- Mounts a glass code disc on the rear end of a motor shaft, for up to 4,500 r/min.
- Datum: the shaft's end face, forward positive. The shaft there is 7.98 mm across for 8.2 mm, with an M3 thread in its end.
- A shim ring, 6 mm outside, lies on that face: 0.3 mm as a rule, picked from 0.1 to 0.5 to set the disc's place along the shaft.
- Disc: 14 mm bore, 33 mm outside, 1 mm thick, front face at +0.2 mm. It is centred under a microscope and needs room to shift; glass mustn't be clamped.
- Bearing grease must be kept from the disc. The bracket's bore, 12.5 mm, stands round the shaft from +4.2 to +9.2 mm.
- A circuit board begins at −3.6 mm; nothing may touch it, the screw included.
- Ahead of the disc stands the lamp's carrier, from 8 mm off the axis outward. Its rear face is at +2.1 mm, and the hub must turn clear of it with any shim.
- Yearly need: 30,000.

The disc must run truer than any bore and spigot would set it. The hub therefore only carries it: a 13.5 mm spigot leaves 0.25 mm all round for centring, and a flange 18 mm across gives a flat ring to bond the glass to.

Aluminium 6061 is light, adds little inertia and turns quickly from bar. Seat, spigot and flange are all round about one axis, so turning makes the whole part.

An 8 mm socket slips over the shaft's end and its floor rests on the shim. One countersunk M3 screw clamps the stack. Its head sinks flush, so the hub ends 1.3 mm short of the board.

Forward of the flange the hub is a 12 mm sleeve that reaches 3 mm into the bracket's bore. The gap left there is 0.25 mm, narrow enough to hold grease back without rubbing. Chamfers at the socket's mouth lead it onto the shaft.

The part in CadQuery (millimetres):

```python
"""Encoder hub, built along z with forward positive; the brief's datum, the shaft's end face, lies at z = STUB_Z."""

import cadquery as cq

STUB_D = 8
STUB_Z = -77.2
HUB_Z, HUB_END_Z, HUB_D, HUB_FLANGE_D, HUB_SINK = -70, -79.5, 12, 18, 6.72
SHIM_T = 0.3  # picked from 0.1 to 0.5 to set the disc's place along the shaft
DISC_BORE = 14
DISC_Z = -77
SOCKET_Z = STUB_Z - SHIM_T


def turned(*points):
    """A solid of revolution through (diameter, z) points."""
    return (
        cq.Workplane("XZ")
        .polyline([(d / 2, z) for d, z in points])
        .close()
        .revolve(360, (0, 0), (0, 1))
    )


HUB_PROFILE = [(HUB_D - 0.6, HUB_Z), (HUB_D, HUB_Z - 0.3), (HUB_D, DISC_Z + 1.5), (HUB_FLANGE_D, DISC_Z + 1.5), (HUB_FLANGE_D, DISC_Z),
               (DISC_BORE - 0.5, DISC_Z), (DISC_BORE - 0.5, HUB_END_Z + 0.3), (DISC_BORE - 1.1, HUB_END_Z)]

result = turned(*HUB_PROFILE, (HUB_SINK, HUB_END_Z), (3.4, HUB_END_Z + (HUB_SINK - 3.4) / 2), (3.4, SOCKET_Z), (STUB_D, SOCKET_Z), (STUB_D, HUB_Z - 0.3), (STUB_D + 0.6, HUB_Z))
```
